Inside the soft rubber head of a vacuum suction cup, something must keep the head flat and its skirt round while the cup hangs from a connector at -20 to 150 °C. Taking the top of the head as datum, the head is 61 mm across and its skirt reaches 13 mm down; on the same axis a 22.5 mm spigot passes through, needing at least 1 mm of sealing rubber around it, and a 30 mm flange supports the head from below at 11.5 mm. The skirt pulls down with 213.6 N on a circle of about 56 mm at 0.7 bar below atmosphere (some lines reach 0.95 bar), four 3 mm pins press from above on a 40 mm circle while the head is moulded and must not open a leak path, the part should add no more than about 6 g, and 10,000 a year are wanted.

The load hangs 13 mm outside the flange, so this is a ring that wants to turn inside out. As a flat 0.8 mm disc it would see about 400 MPa at the bore, twice the 193 MPa yield of 5052-H32. Drawing the edge down into a collar, 4.5 mm high overall, cuts the estimate to about 90 MPa, or 122 MPa at 0.95 bar, still to be tested, and the collar holds the skirt round.

Aluminium keeps it at 5.4 g; 0.5 mm steel would weigh 9.9 g, over the limit. At 10,000 a year, simple blanking and drawing dies pay. The inside bend radius is 2 mm, 2.5 times the sheet.

The outside diameter of 57 mm leaves about 2 mm of rubber around it. The 25 mm bore leaves 1.25 mm a side around the spigot for the seal. It is the only hole, so the pins land on whole metal.

The model, in CadQuery:

```python
"""Support plate."""

import cadquery as cq

PLATE_D = 57
PLATE_H = 4.5
PLATE_T = 0.8
PLATE_BEND_R = 2  # inside
PLATE_BORE_D = 25  # its only hole: the pin holes end on whole metal, so no air passes


def plate_section():
    """Heights count from the underside of the flat, 3.8 mm below the top of the head; the collar hangs below it."""
    outside, inside, edge = PLATE_D / 2, PLATE_D / 2 - PLATE_T, PLATE_T - PLATE_H
    bend = inside - PLATE_BEND_R
    return (
        cq.Workplane("XZ")
        .moveTo(PLATE_BORE_D / 2, PLATE_T)
        .lineTo(bend, PLATE_T)
        .tangentArcPoint((outside, -PLATE_BEND_R), relative=False)
        .lineTo(outside, edge)
        .lineTo(inside, edge)
        .lineTo(inside, -PLATE_BEND_R)
        .tangentArcPoint((bend, 0), relative=False)
        .lineTo(PLATE_BORE_D / 2, 0)
        .close()
    )


plate = plate_section().revolve(360, (0, 0, 0), (0, 1, 0))

result = plate
```
